When a robot's shoulder runs past its range, a shuttle slides along a level steel rod into a urethane buffer. A post behind each buffer must take the blow and hold the rod's end.

- The rod is 16 mm thick, with its axis 17 mm above an aluminium deck. It reaches 8 mm past the buffer's rear face.
- The buffer is 32 mm across, sits on the rod and pushes the post along it with up to 14 kN.
- The deck is 20 mm thick. M8 screws, 40 mm long, come up through it 8 mm behind the buffer's rear face, 12.5 mm to each side of the rod.
- On one side the deck ends 18.8 mm from the rod's axis.
- The rod is only laid in, and must not be clamped lengthwise.
- Two posts a robot, 80 a year; cleanroom air at 20 to 25 °C.

The blow comes 17 mm above the deck and tips the post about its rear edge. With the screws 8 mm in front of that edge, each is pulled with 14,000 × 17 / 8 / 2 = 14.9 kN. So the M8 threads are 22 mm deep, and the screws hold in 20 mm of metal.

At its foot the block, 37 × 16 mm with two threaded holes, bends with 238,000 / 1,530 = 156 MPa. The alloy 7075 yields at about 500 MPa. 6061 would leave a factor of less than two, which is thin for a blow that is only estimated.

The rod lies in a blind hole, 16 mm wide and 8.2 deep. The extra 0.2 mm leaves it free lengthwise. The block is 30 mm high and backs most of the buffer's face. Its width of 37 mm leaves 2 mm outside the threads and keeps it just within the deck's edge. Between each thread and the rod's hole only 12.5 − 4 − 8 = 0.5 mm is left. So the threads are cut first and the rod's hole is bored last, or the tap could push this thin wall into it and the rod would not go in.

The shape is a plain block with three holes, milled from bar.

The model, in OpenSCAD:

```openscad
// Stop post. About the rod's axis.

$fn = 96;

M8_PITCH = 1.25;
END_FLOAT = 0.2;
ROD_Z = 17;
ROD_D = 16;
ROD_SEAT = 8;
STOP_POST_T = 16;
STOP_POST_W = 37;
STOP_POST_H = 30;
STOP_POST_PITCH = 25;
eps = 0.01;

// A hole from the origin up along z, open at the bottom.
module drill(d, depth) {
    translate([0, 0, -eps])
        cylinder(d = d, h = depth + eps);
}

// A blind tapped hole: the thread at its nominal size, then the tip of the tapping drill.
module tap(m, pitch, depth) {
    drill(m, depth);
    drill(m - pitch, depth + 3 * pitch);
}

difference() {
    translate([0, -STOP_POST_W / 2, -ROD_Z])
        cube([STOP_POST_T, STOP_POST_W, STOP_POST_H]);

    // Seat of the rod
    rotate([0, 90, 0])
        drill(ROD_D, ROD_SEAT + END_FLOAT);

    // Screws from below
    for (s = [-1, 1])
        translate([STOP_POST_T / 2, s * STOP_POST_PITCH / 2, -ROD_Z])
            tap(8, M8_PITCH, 22);
}
```
